Needed 100 times a year, this touch strip guards the left front corner of an outdoor robot, a round of 53 mm radius that runs into a straight flank. The datum is the point where round and flank meet, at the nose's lower edge: two 10 x 2 mm magnets must sit 38 and 102 degrees round the corner and 9 mm up, about 6 mm off the wall, and 5 N on the round must bring the nearer one 1 mm closer to its sensor; past 120 degrees the next bumper begins. It mounts under a flat metal plate level with the datum, 19.5 mm inside the flank's face, where two 4 mm dowels stand out by 5.6 mm at 77 and 119 mm along the flank, and M4 threads lie at 89 and 107 mm.

The strip has to yield at the corner yet stay located at the flank, so I hold it at its rear end only. A leaf 4 mm thick and 35 mm high runs forward from a 24 mm pad and curls 110 degrees round the corner at a 6 mm gap. To the nearer magnet about 143 mm is free. Taken as a straight strip of PETG at 2,000 MPa, that is 3 x 2,000 x 187 / 143³ = 0.4 N per mm.

The foot reaches in under the plate and is 15 mm thick. One dowel, at the pad, stands in a round 4.1 mm hole. The other stands in a slot 5.5 mm long, which only stops the foot from turning, so up to 0.7 mm of error in the printed pitch can't jam it. Two 4.5 mm holes take the screws.

It is printed on its lower edge, with the layers along the leaf, which is the way it bends. Both magnets lie in pockets 2.2 mm deep.

The part in FreeCAD (millimetres):

```python
"""Left bumper, drawn as the right one and mirrored.
The origin lies on the floor under the middle of the robot's rear axle, x points to the tail and z up; the brief's datum is at (-538.6, -254.4, 280)."""

import math
import FreeCAD as App
import Part
from FreeCAD import Vector

SWIVEL_X = -555
SWIVEL_Y = 204
NOSE_Z = 280
LOBE_R = 53
FLANK_ANGLE = 18
BUMPER_Z = 265
BUMPER_H = 35
BUMPER_T = 4
BUMPER_GAP = 6
WING_END_X = -415
WING_PAD_W = 24
WING_FOOT_X, WING_FOOT_Y, WING_SCREWS_X, WING_DOWELS_X = (-46, 12), (-28, -11), (-26, -8), (-38, 4)
BOW_TRAVEL = 5.5
BOW_STOP_Y = -4
DOWEL = (4, 12)
HALL = (25, 11, 5)
WING_HALL_ANGLES = (174, 110)
MAGNET_POCKET = (10.3, 2.2)
CLEAR = {3: 3.4, 4: 4.5, 5: 5.5, 6: 6.6}  # clearance holes
BIG = 1000


def polar(r, angle, centre=(0, 0)):
    return centre[0] + r * math.cos(math.radians(angle)), centre[1] + r * math.sin(math.radians(angle))


def rounded(points):
    """A polygon at the bumper's underside; a third number is that corner's own radius."""
    corners = [Vector(p[0], p[1], BUMPER_Z) for p in points]
    arcs, ends = [], []
    for i, p in enumerate(points):
        corner = corners[i]
        if len(p) < 3:
            arcs.append(None)
            ends.append((corner, corner))
            continue
        r = p[2]
        before = (corners[i - 1] - corner).normalize()
        after = (corners[(i + 1) % len(corners)] - corner).normalize()
        half = before.getAngle(after) / 2
        start = corner + before * (r / math.tan(half))
        end = corner + after * (r / math.tan(half))
        middle = corner + (before + after).normalize() * (r / math.sin(half) - r)
        arcs.append(Part.Arc(start, middle, end).toShape())
        ends.append((start, end))
    edges = []
    for i, arc in enumerate(arcs):
        if arc:
            edges.append(arc)
        edges.append(Part.LineSegment(ends[i][1], ends[(i + 1) % len(ends)][0]).toShape())
    return Part.Face(Part.Wire(edges))


def slot(x, y, length, width):
    """A slot along x at the bumper's underside."""
    r, s = width / 2, (length - width) / 2

    def at(dx, dy):
        return Vector(x + dx, y + dy, BUMPER_Z)

    return Part.Face(Part.Wire([
        Part.LineSegment(at(-s, -r), at(s, -r)).toShape(),
        Part.Arc(at(s, -r), at(s + r, 0), at(s, r)).toShape(),
        Part.LineSegment(at(s, r), at(-s, r)).toShape(),
        Part.Arc(at(-s, r), at(-s - r, 0), at(-s, -r)).toShape(),
    ]))


def rod(d, start, way, length):
    return Part.makeCylinder(d / 2, length, start, way)


Y = Vector(0, 1, 0)
Z = Vector(0, 0, 1)
LOBE = (SWIVEL_X, SWIVEL_Y)
RAIL_Z = NOSE_Z + 6.35  # top of the metal plate, on which the sensors stand


def drilled(places, d, z, depth):
    """Upright cutters from z downward."""
    return [rod(d, Vector(x, y, z), Vector(0, 0, -1), depth) for x, y in places]


def bumper_mount(width, foot, foot_top):
    """A bumper's pad, and its foot of that outline, in a frame on the nose's edge whose y points outward."""
    back = BOW_STOP_Y + BOW_TRAVEL
    pad = rounded([(-width / 2, back, 2), (width / 2, back, 2), (width / 2, BUMPER_GAP + 1), (-width / 2, BUMPER_GAP + 1)])
    return pad.extrude(Z * BUMPER_H).fuse(rounded(foot).extrude(Z * (foot_top - BUMPER_Z)))


WING_SCREWS, WING_DOWELS = ([(x, sum(WING_FOOT_Y) / 2) for x in xs] for xs in (WING_SCREWS_X, WING_DOWELS_X))
DOWEL_SLIP_D = DOWEL[0] + 0.1
DOWEL_SLOT_L = DOWEL[0] + 1.5
WING_L = (WING_END_X - polar(LOBE_R + BUMPER_GAP + BUMPER_T, 90 - FLANK_ANGLE, LOBE)[0]) / math.cos(math.radians(FLANK_ANGLE))
WING_PAD = App.Placement(Vector(*polar(LOBE_R, 90 - FLANK_ANGLE, LOBE), 0), App.Rotation(Z, -FLANK_ANGLE)) * App.Placement(Vector(WING_L - WING_PAD_W / 2, 0, 0), App.Rotation())


def magnet_pockets(angles):
    pockets = []
    for angle in angles:
        z = RAIL_Z + HALL[2] / 2
        seat = Vector(*polar(LOBE_R + BUMPER_GAP + MAGNET_POCKET[1], angle, LOBE), z)
        pockets.append(rod(MAGNET_POCKET[0], seat, Vector(*LOBE, z) - seat, MAGNET_POCKET[1] + 1))
    return pockets


def make_right_bumper():
    """A leaf held at its rear end by a dowelled foot, and curled round the lobe before two sensors.
    The dowel at the pad stands in a round hole; the far one, in a slot, only keeps the foot from turning, so that an error of pitch can't jam them."""
    radius, (front, back), (inner, outer) = LOBE_R + BUMPER_GAP, WING_FOOT_X, WING_FOOT_Y
    foot = [(front, inner, 4), (back, inner, 4), (back, BUMPER_GAP), (-back, BUMPER_GAP), (-back, outer, 4), (front, outer, 4)]

    centre = Vector(*LOBE, BUMPER_Z)
    curl = Part.makeCylinder(radius + BUMPER_T, BUMPER_H, centre, Z, 92 + FLANK_ANGLE)
    curl = curl.cut(Part.makeCylinder(radius, BUMPER_H, centre, Z))
    curl.rotate(centre, Z, 90 - FLANK_ANGLE)

    end = WING_PAD_W / 2
    leaf = rounded([
        (end - WING_L, BUMPER_GAP),
        (end, BUMPER_GAP),
        (end, BUMPER_GAP + BUMPER_T, 2.5),
        (end - WING_L, BUMPER_GAP + BUMPER_T),
    ]).extrude(Z * BUMPER_H)
    wing = leaf.fuse(bumper_mount(WING_PAD_W, foot, NOSE_Z))
    holes = drilled(WING_SCREWS, CLEAR[4], BIG, 2 * BIG) + drilled(WING_DOWELS[1:], DOWEL_SLIP_D, BIG, 2 * BIG)
    holes.append(slot(*WING_DOWELS[0], DOWEL_SLOT_L, DOWEL_SLIP_D).extrude(Z * (NOSE_Z - BUMPER_Z)))
    wing = wing.cut(holes).transformed(WING_PAD.toMatrix())

    bumper = curl.fuse(wing).removeSplitter()
    return bumper.cut(magnet_pockets(WING_HALL_ANGLES))


part = make_right_bumper()

result = part.mirror(Vector(0, 0, 0), Y)
Part.show(result)
```
